Design the cover of a small toy gearbox. It closes the gear train and carries one end of the axle. Datum: the axle's centre on the joint with the case, x outward; the other pairs are y, z.

- Axle: 3 mm steel, with a 4.5 mm collar at x 14 to 15.2. The wheel's hub starts at x 31 and brings 1.9 N.
- Gear pins: 2 mm, ending at x 15.7, at (−8.1, 9.6) and (−20.3, 7.0). Their gears end at x 12.5 and 9.0.
- Gear diameters: 20.8 on the axle and the first-named pin, 15.8 on the other.
- Motor: axis at (−20.3, 17.1), front face on the joint, 20 wide (y) and 15 high (z), with a 6 mm boss and the pinion in its middle. Nothing else keeps it from sliding toward you.
- Case: 2.8 mm holes at (−23, −6) and (−8, 27). Its spigot, 1 mm high and 1 mm thick, enters the cover. Outer radius: 11.2 about the axle and the first-named pin, 8.9 about the other, 11.5 about the motor's axis, with tangents between.
- Mounting posts below, on the joint line: y −36.6, top z 3; y 16, top z −4.3.

Teeth push on the pins with up to 8 N. The floor is 16 below the axle. Lint and hair about; greased once. 100,000 a year.

The axle should run in the cover itself, since a bush would be one more part to buy and press in. Acetal slides well on greased steel, and injection moulding gives room, tube and posts in one piece.

The room is 15.5 mm deep, which leaves 0.3 beyond the collar. Its 1.5 mm wall follows the gears, so the belly keeps about 3 mm off the floor. A 7 mm tube carries the axle out to x 30.8, close to the wheel, which keeps the overhang short. Only its last 3 mm is bored to 3.15. Behind that the bore is wider, so the core can be drafted. It grows from 3.6 mm to 4.03 mm at its mouth in the room, which leaves the 4.5 mm collar a shoulder of over 0.2 mm all round. A bore that starts at 4.1 mm would open at 4.53 mm: the collar could slip into it, and the wall would not stop the axle.

Posts of 4.6 mm hold the pins' ends and stop 0.2 mm short of the gears. Two thinner posts end 0.05 mm from the motor's face and keep it in its pocket. Two bosses take tapping screws through the case, and half-lugs at the joint rest on the mounting posts.

CAD program (CadQuery, mm):

```python
"""Gear cover. The joint is at x = 0, and the axle's centre lies at y = 25, z = 16: take these off to get the brief's y and z."""

import math
import cadquery as cq

WALL, THIN = 2.0, 1.5
DRAFT = 1.0
RIB_DRAFT = 0.6
THIN_COVE = THIN / 2
BOSS_D = 5.6
PILOT_D = 2.15
SCREW_HOLE = 2.8
MODULE = 0.5
FACE_W = 3
PINION_W = 3.8
PINION_TEETH, FIRST_TEETH, WHEEL_TEETH = 10, 30, 40
AXLE = (25, 16)
AXLE_D = 3
PIN_D = 2
PIN_L = 16
RUN = 0.15
FIRST_X = 2.2
SECOND_X = 5.7
CASE_DEPTH = 15.5
TUBE_X = 30.8
TUBE_D = 7
MOTOR_POSTS, GEAR_PLAY = [(-7, 1), (5, 5)], 0.2
CASE_SCREWS, CASE_LUGS, LUG_END = [(AXLE[0] - 23, 10), (AXLE[0] - 8, 43)], [(AXLE[0] - 36.6, 19), (AXLE[0] + 16, 11.7)], 3.2  # y, z


def polar(centre, distance, angle):
    return centre[0] + distance * math.cos(math.radians(angle)), centre[1] + distance * math.sin(math.radians(angle))


def meshed(centre, teeth, angle):
    """The centre (y, z) of a pinion that meshes with a wheel of so many teeth, in that direction from it."""
    return polar(centre, MODULE * (teeth + PINION_TEETH) / 2 + 0.05, angle)


SECOND_WAY, FIRST_WAY, MOTOR_WAY = 130, 192, 90
SECOND = meshed(AXLE, WHEEL_TEETH, SECOND_WAY)
FIRST = meshed(SECOND, WHEEL_TEETH, FIRST_WAY)
MOTOR = meshed(FIRST, FIRST_TEETH, MOTOR_WAY)


def tan(degrees):
    return math.tan(math.radians(degrees))


def cone(at, a, b, d, draft):
    """A round post of diameter d at x = a, drawn to x = b. It narrows by the draft, or widens if that is negative."""
    length = abs(b - a)
    return cq.Solid.makeCone(d / 2, d / 2 - length * tan(draft), length, cq.Vector(a, *at), cq.Vector(b - a, 0, 0))


def case_outline(grow, x):
    """The room round the gear train: arcs about its four axes, and the tangents between them."""
    rounds = [(at, r + grow) for at, r in ((AXLE, 11.3), (SECOND, 11.3), (MOTOR, 11.6), (FIRST, 9))]
    ways = []
    for (p, a), (q, b) in zip(rounds, rounds[1:] + rounds[:1]):
        dy, dz = q[0] - p[0], q[1] - p[1]
        ways.append(math.degrees(math.atan2(dz, dy) - math.acos((a - b) / math.hypot(dy, dz))))
    wire = cq.Workplane("YZ", origin=(x, 0, 0))
    for k, (p, r) in enumerate(rounds):
        sweep_angle = (ways[k] - ways[k - 1]) % 360
        start = polar(p, r, ways[k - 1])
        wire = wire.lineTo(*start) if k else wire.moveTo(*start)
        wire = wire.threePointArc(polar(p, r, ways[k - 1] + sweep_angle / 2), polar(p, r, ways[k]))
    return wire.close().val()


def case_form(grow, a, b):
    near, far = case_outline(grow, a), case_outline(grow - abs(b - a) * tan(RIB_DRAFT), b)
    return cq.Workplane(obj=cq.Solid.makeLoft([near, far], True))


def case_lug(y, z):
    """A lug whose hole lies in the joint, half in each side of the gearbox."""
    hole = cq.Workplane("XY", origin=(0, y, z - 0.5)).circle(SCREW_HOLE / 2).extrude(WALL + 1)
    return (
        cq.Workplane("XY")
        .box(3, LUG_END + 8, WALL, centered=(False, True, False))
        .translate((0, y + math.copysign(1, y) * (LUG_END - 8) / 2, z))
        .cut(hole)
    )


top = CASE_DEPTH + THIN

part = case_form(THIN, 0, top)
for at in CASE_SCREWS:
    part = part.union(cone(at, 0, top, BOSS_D + 0.6, RIB_DRAFT))
for y, z in CASE_LUGS:
    part = part.union(case_lug(y, z))

# a tube that carries the axle out to its wheel
part = part.union(cone(AXLE, TUBE_X, top, TUBE_D, -DRAFT))
tube_foot = cq.selectors.BoxSelector(
    (top - 0.1, AXLE[0] - 4, AXLE[1] - 4), (top + 0.1, AXLE[0] + 4, AXLE[1] + 4), boundingbox=True
)
part = part.edges(tube_foot).fillet(THIN_COVE)

part = part.cut(case_form(0, 0, CASE_DEPTH).faces(">X").edges().fillet(THIN_COVE))

for at, x in ((FIRST, FIRST_X), (SECOND, SECOND_X)):
    part = part.union(cone(at, x + FACE_W + PINION_W + GEAR_PLAY, CASE_DEPTH, 4.6, -DRAFT))
for u, v in MOTOR_POSTS:  # posts on the motor's face
    part = part.union(cone((MOTOR[0] + u, MOTOR[1] + v), 0.05, CASE_DEPTH, 2.4, -RIB_DRAFT))

# The core's mouth stays narrower than the axle's collar.
part = part.cut(cone(AXLE, TUBE_X - 3, top - 2, AXLE_D + 0.6, -DRAFT))
part = part.cut(
    cq.Workplane("YZ", origin=(top - 2, 0, 0))
    .pushPoints([AXLE])
    .circle((AXLE_D + RUN) / 2)
    .extrude(TUBE_X - top + 2)
)

# the drafted holes in which the tapping screws form their thread
for at in CASE_SCREWS:
    part = part.cut(cone(at, 0, top - THIN, PILOT_D, RIB_DRAFT))

part = part.cut(
    cq.Workplane("YZ", origin=(8, 0, 0))
    .pushPoints([FIRST, SECOND])
    .circle((PIN_D + 0.02) / 2)
    .extrude(PIN_L - 0.1 - 8)
)

result = part
```
